This platform raises a spinning lidar 22 mm out of a robot's roof and lowers it flush again; all that moves weighs about 0.1 kg. From the lidar's axis (x, y) and the tops of the rod posts (z 0), two 3 mm guide rods stand at (±22, −33), an M4 lift screw at (−36, −24) and the belt motor at (36, −24), with a 6.2 mm boss and two M1.6 holes 16 mm apart. The roof's underside at z 47 ends the rise. The rotor turns on a 15 × 24 × 5 mm bearing, with an 11 mm coupler inside; its sensor reads angle marks at 18 mm radius. A 61 mm cap seats at z 48, in a 62 mm roof opening. Furniture may knock the raised cap. 300,000 a year.

The lift screw stands 43 mm from the load, so the guides decide whether the platform jams. With the roof at 47 mm and 22 mm of travel, they can be 25 mm long. The screw pushes 37 mm from the middle between the rods. At a friction of 0.2 the guides take 2 × 0.2 × 37/25 = 0.6 of that push, which must then be 1/(1 − 0.6) = 2.5 times the load, so it still slides. From a friction of 25/(2 × 37) = 0.34 on it jams, and dry ABS on steel can reach 0.35. The rods must therefore be greased, with a silicone grease that doesn't attack ABS.

I mould it in ABS, because one shot can form bearing seat, motor mount, cap posts and the 15 angle marks. One mark is short and gives the zero. Only the guide bores are drilled, to 3.2 mm, since moulding draft would leave them tapered.

The plate is 2 mm thick. Ribs 13 mm deep below it lead knocks from the turret to the guides. Three posts carry the cap, and the turret's wall is open on one side for the belt. A threaded insert for the lift screw is melted in.

The model, in FreeCAD:

```python
"""Lidar carriage. Here the lidar's axis stands at (0, -74) and the tops of the rod posts at z = 36; y runs to the robot's rear."""

import math
import FreeCAD as App
import Part
from FreeCAD import Vector


def polar(radius, angle, about=(0, 0)):
    return about[0] + radius * math.cos(math.radians(angle)), about[1] + radius * math.sin(math.radians(angle))


def pair(x, y):
    """A place and its twin across the centre line."""
    return [(x, y), (-x, y)]


def course(start, end):
    return math.degrees(math.atan2(end[1] - start[1], end[0] - start[0]))


DRAFT = 0.6
BOSS_DRAFT = 1
WALL = 2
PRESS = 0.05
SIDES = (1, -1)                         # the robot's left, its right
TOP_Z = 88
ROOF_Z = 83
LIDAR = (0, -74)
CAP_D = 61
LIDAR_LIFT, CARRIAGE_Z, CARRIAGE_TOP = 22, 55, 57
GUIDES = pair(22, -107)
GUIDE_BORE = 3.2
GUIDE_Z = 36
GUIDE_TOP = ROOF_Z - LIDAR_LIFT
LIFT_SCREW = (-36, -98)
SPIN_MOTOR, SPIN_SCREW = (36, -98), 8
ROTOR_Z = 57.6
BELT_GAP, TURRET_POST, CODE_R, CODE_MARKS = 116, 12, (16, 20), 15       # the gap in the turret's wall and its posts, in degrees; the ring that gives the head its bearing
UP = Vector(0, 0, 1)


def span(middle, size):
    return middle - size / 2, middle + size / 2


def wider(ends, by):
    return min(ends) - by, max(ends) + by


def inset(start, end, draft):
    return abs(end - start) * math.tan(math.radians(draft))


def hull(places, r, z):
    """A band drawn tight round circles of one radius, given anticlockwise."""
    ring = list(zip(places, places[1:] + places[:1]))
    ways = [course(a, b) - 90 for a, b in ring]
    edges = []
    for (a, b), before, way in zip(ring, ways[-1:] + ways, ways):
        turn = (way - before) % 360
        edges.append(Part.Arc(*(Vector(*polar(r, before + turn * k / 2, a), z) for k in range(3))).toShape())
        edges.append(Part.makeLine(Vector(*polar(r, way, a), z), Vector(*polar(r, way, b), z)))
    return Part.Wire(edges)


def plate(places, w):
    return Part.Face(hull(places, w / 2, CARRIAGE_Z)).extrude(Vector(0, 0, CARRIAGE_TOP - CARRIAGE_Z))


def rib(a, b, w, start, end):
    """A slot that narrows from start to end."""
    foot = hull([a, b], w / 2, start)
    crest = hull([a, b], w / 2 - inset(start, end, BOSS_DRAFT), end)
    return Part.makeLoft([foot, crest], True, True)


def cylinder(d, at, start, end):
    return Part.makeCylinder(d / 2, end - start, Vector(*at, start))


def cone(d, at, start, end, draft=DRAFT):
    """A round boss or pocket that narrows from start to end."""
    return Part.makeCone(d / 2, d / 2 - inset(start, end, draft), abs(end - start), Vector(*at, start), Vector(0, 0, math.copysign(1, end - start)))


def arc_band(radii, angles, start, end, draft=DRAFT):
    """A piece of a ring round the lidar, with draft on all its walls."""
    inner, outer = radii
    middle = sum(angles) / 2
    rise, step = end - start, inset(start, end, draft)
    centre = Vector(*LIDAR, start)
    ring = Part.makeCone(outer, outer - step, rise, centre).cut(Part.makeCone(inner, inner + step, rise, centre))
    ring = ring.rotated(centre, UP, middle + 180)       # the seam lies outside the band
    # A fan that leans towards the band's middle gives the end walls their draft
    rim = [Vector(*polar(100, angles[0] + k * (angles[1] - angles[0]) / 4, LIDAR), start) for k in range(5)]
    lean = step / math.sin(math.radians(angles[1] - middle))
    fan = Part.Face(Part.makePolygon([centre, *rim, centre])).extrude(Vector(*polar(lean, middle), rise))
    return ring.common(fan)


def motor_holes(at, heading, pitch):
    return [polar(pitch / 2, heading + a, at) for a in (90, -90)]


SPIN_HEADING = course(LIDAR, SPIN_MOTOR)
SPIN_SCREWS = motor_holes(SPIN_MOTOR, SPIN_HEADING, 2 * SPIN_SCREW)
CAP_Z, TURRET = TOP_Z - WALL, (26.8, 28.8)

carriage = cylinder(CAP_D, LIDAR, CARRIAGE_Z, CARRIAGE_TOP)
pads = [plate([LIDAR, SPIN_MOTOR], 25), plate([LIDAR, LIFT_SCREW], 10), plate([LIDAR, LIFT_SCREW, GUIDES[1], GUIDES[0]], 9)]

# Ribs that carry a knock or a hand's weight from the turret to the guides and the nut
pads.append(rib(GUIDES[1], GUIDES[0], 2, CARRIAGE_Z, CARRIAGE_Z - 13))
for side in SIDES:      # these end just inside the rib between the guides
    pads.append(rib((side * 15.92, GUIDES[0][1] + 0.27), (side * 8, LIDAR[1] - 6), 2, CARRIAGE_Z, CARRIAGE_Z - 13))
pads.append(rib(LIFT_SCREW, GUIDES[1], 3, CARRIAGE_TOP, GUIDE_TOP - 0.2))

pads.append(arc_band(TURRET, (SPIN_HEADING + BELT_GAP / 2, SPIN_HEADING + 360 - BELT_GAP / 2), CARRIAGE_TOP, CARRIAGE_TOP + 9, BOSS_DRAFT))
for turn in range(0, 360, 120):     # the cap's rim rests on three posts, one of them inside the belt
    angles = span(SPIN_HEADING + turn, TURRET_POST)
    pads.append(arc_band((TURRET[0] - 0.1, CAP_D / 2 - 0.1), angles, CARRIAGE_TOP, CAP_Z - 2, 0.5))
    pads.append(arc_band((TURRET[0] + 0.2, TURRET[1] - 0.2), wider(angles, -0.8), CAP_Z - 2, CAP_Z))

pitch = 360 / CODE_MARKS        # one short mark is the zero, straight ahead
for k in range(CODE_MARKS):
    pads.append(arc_band(CODE_R, span(270 + k * pitch, pitch / (2 if k else 4)), CARRIAGE_TOP, CARRIAGE_TOP + 1))

pads.append(cylinder(17.5, LIDAR, CARRIAGE_TOP, ROTOR_Z))
pads.append(cone(15 + PRESS, LIDAR, ROTOR_Z, ROTOR_Z + 4.8, 0.8))       # bearing 6802
for guide in GUIDES:
    pads.append(cone(7, guide, CARRIAGE_Z, GUIDE_Z, BOSS_DRAFT))
    pads.append(cone(6.4, guide, CARRIAGE_TOP, GUIDE_TOP, BOSS_DRAFT))
# The nut's boss, turned so that its seam lies inside the rib
pads.append(cone(9, LIFT_SCREW, CARRIAGE_TOP, CARRIAGE_Z + 5.8, 2).rotated(Vector(*LIFT_SCREW, 0), UP, course(LIFT_SCREW, GUIDES[1])))
carriage = carriage.multiFuse(pads).removeSplitter()

pockets = [cone(11.2, LIDAR, CARRIAGE_Z, ROTOR_Z + 4.8)]
pockets += [cylinder(GUIDE_BORE, guide, GUIDE_Z, GUIDE_TOP) for guide in GUIDES]
pockets.append(cylinder(6.3, SPIN_MOTOR, GUIDE_Z, CARRIAGE_Z + 6))
pockets += [cylinder(1.8, screw, GUIDE_Z, CARRIAGE_Z + 6) for screw in SPIN_SCREWS]
pockets.append(cone(5 - PRESS, LIFT_SCREW, CARRIAGE_Z + 5.8, CARRIAGE_Z))      # the heat-set insert melts into it
carriage = carriage.cut(pockets)

result = carriage.removeSplitter()
Part.show(result)
```
